An adjusting needle on the back of a hydraulic damper sets how fast a prosthetic knee sinks under load. A workshop must not be able to unscrew it too far, so it needs a stop.

Take the needle's axis and the flat housing face round it as datum. The needle has a round knob of 12 mm diameter with a 2.5 mm hexagon socket in its middle. As delivered, the knob's outer face stands 4.8 mm off the housing. It may come out to 5.3 mm and no further. The socket must stay open to a key.

The housing has a tapped M5 hole, 7.1 mm deep, centred 9.1 mm to one side of the needle and 4.2 mm below it. The stop only has to resist a hand key, in rain and sweat. The port also serves for filling with oil, so the stop must come off. Quantity: 400 a year.

The hole lies 10.0 mm from the needle's axis, so a headed post beside the knob can reach over its edge.

I turn it from 11 mm hexagon bar in stainless 303, which machines easily and stands sweat. The bar's own flats become the spanner head, with no milling.

The post is 7 mm in diameter and clears the knob by 10.0 - 6 - 3.5 = 0.5 mm. It is 5.3 mm high, which puts the underside of the head exactly where the knob must stop. The head is 2 mm thick. Even with a flat toward the needle it overlaps the knob by 1.5 mm, so it doesn't matter at what angle it tightens. With a corner toward the needle it still stays over 3.5 mm from the axis, clear of the key.

The M5 shank is 5.5 mm long. A relief under the shoulder lets the post seat flat on the housing, which keeps the 5.3 mm true.

CAD program (build123d, mm):

```python
"""Needle keeper. Its origin is on the axis of its M5 hole, not the needle's; z = 0 is the housing face, and z points away from the housing."""

import math
from build123d import *

KEEPER_D = 7
KEEPER_H = 5.3
KEEPER_AF = 11
KEEPER_T = 2
KEEPER_L = 5.5


def half_section(points):
    """The face (radius, z) that a round piece is revolved from; a point with a third number ends an arc of that radius."""
    corners = [Vector(p[0], 0, p[1]) for p in points]
    edges = []
    for a, b, p in zip(corners[-1:] + corners, corners, points):
        if len(p) == 2:
            edges.append(Edge.make_line(a, b))
        else:
            sag = p[2] - math.copysign(math.sqrt(p[2] ** 2 - (b - a).length ** 2 / 4), p[2])
            edges.append(Edge.make_three_point_arc(a, (a + b) / 2 + Vector((b - a).Z, 0, -(b - a).X).normalized() * sag, b))
    return Face(Wire(edges))


KEEPER = [(0, -KEEPER_L), (2, -KEEPER_L), (2.5, 0.5 - KEEPER_L), (2.5, -1.2), (1.95, -1.2), (1.95, 0), (KEEPER_D / 2, 0), (KEEPER_D / 2, KEEPER_H), (6.5, KEEPER_H),
          (6.5, KEEPER_H + KEEPER_T - 0.6), (KEEPER_AF / 2 - 0.1, KEEPER_H + KEEPER_T), (0, KEEPER_H + KEEPER_T)]

with BuildPart() as keeper:
    with BuildSketch():
        RegularPolygon(KEEPER_AF / 2, 6, major_radius=False)
    extrude(amount=10, both=True)
    revolve(half_section(KEEPER), Axis.Z, mode=Mode.INTERSECT)

result = keeper.part
```
